Seal the joint between a robot base's connector box and the steel plate that closes it. The robot welds, so expect dust, splashed water and some oil; the target is IP54.

Take the middle of the box's opening as datum, y across and z up. The opening is 204 mm wide and 80 mm high with 8 mm corners, in a flat milled iron face at least 238 mm wide that runs from 52 mm below the datum to 54 mm above it. The plate is 5 mm thick, 238 × 104 mm with 6 mm corners, centred on the datum. Six M5 screws at y = ±111 and z = −44, 0 and +44 draw it down. Nothing may hang into the opening far enough to catch the cables. The plate comes off for service. 2,000 a year.

Both faces are flat and the plate is opened again, so a loose flat gasket suits better than sealant. I choose nitrile for the oil, 1 mm thick, counting on about 0.8 mm when tightened. It is cut in one stroke with a steel-rule die.

The outline follows the plate, 238 × 104 mm, so no edge sticks out to be torn. The window is 204 × 80 mm like the opening, with 4 mm corners. That leaves a land 17 mm wide at the sides and 12 mm at top and bottom.

The holes for the brief's six screws are 5.5 mm. Each keeps 6.2 mm of rubber towards the window and 5.2 mm towards the outer edge, so water that creeps along a screw still meets a sealed band.

With those six alone the long edges have no screw for 222 mm, and there the joint falls short of IP54. Take the plate as a beam 104 mm wide and 5 mm thick. If the two 12 mm lands push back with only 0.1 MPa, it bows 5 × 2.4 × 222⁴ / (384 × 210,000 × 1083) = 0.33 mm, more than the 0.2 mm of squeeze, so the middle of each edge isn't held tight.

So the gasket has holes for four more M5 screws, at y = −26 and +41 and z = ±46, where their heads clear the sockets on the plate. I ask the plate's designer for four 5.5 mm holes there, and the box's designer for four M5 threads, 10 mm deep; without them the joint stays short of IP54. The longest gap is then 85 mm, and the plate bows 0.07 mm even at 1 MPa. The four holes in the gasket are 5.5 mm too, and leave 3.2 mm of rubber on each side. They stand off centre, so a gasket put on end for end covers the threads, and the fitter sees it. The long edges are still pressed least, and that is where the spray test must look.

The model, in OpenSCAD:

```openscad
// Connector gasket, drawn flat: x is the brief's y, y is the brief's z plus 74 mm, and z is the thickness.

$fn = 96;

CLEAR = 5.5;  // clearance hole of an M5 screw
GASKET_THICK = 1;

BOX_WIDTH = 244;
BOX_MIDDLE = [0, 74];
BOX_OPENING = [BOX_WIDTH - 40, 80];

// Screws, from the middle of the box
BOX_SCREWS = [for (side = [-1, 1], z = [-44, 0, 44]) [side * (BOX_WIDTH / 2 - 11), z]];
EDGE_SCREWS = [for (y = [-26, 41], z = [-46, 46]) [y, z]];  // they press the long edges, clear of the sockets

module oblong(size, radius) {
    offset(r = radius)
        square([size[0] - 2 * radius, size[1] - 2 * radius], center = true);
}

module connector_gasket_sheet() {
    difference() {
        oblong([BOX_WIDTH - 6, 104], 6);
        for (p = concat(BOX_SCREWS, EDGE_SCREWS))
            translate(p) circle(d = CLEAR);
        oblong(BOX_OPENING, 4);
    }
}

translate(BOX_MIDDLE)
    linear_extrude(height = GASKET_THICK)
        connector_gasket_sheet();
```
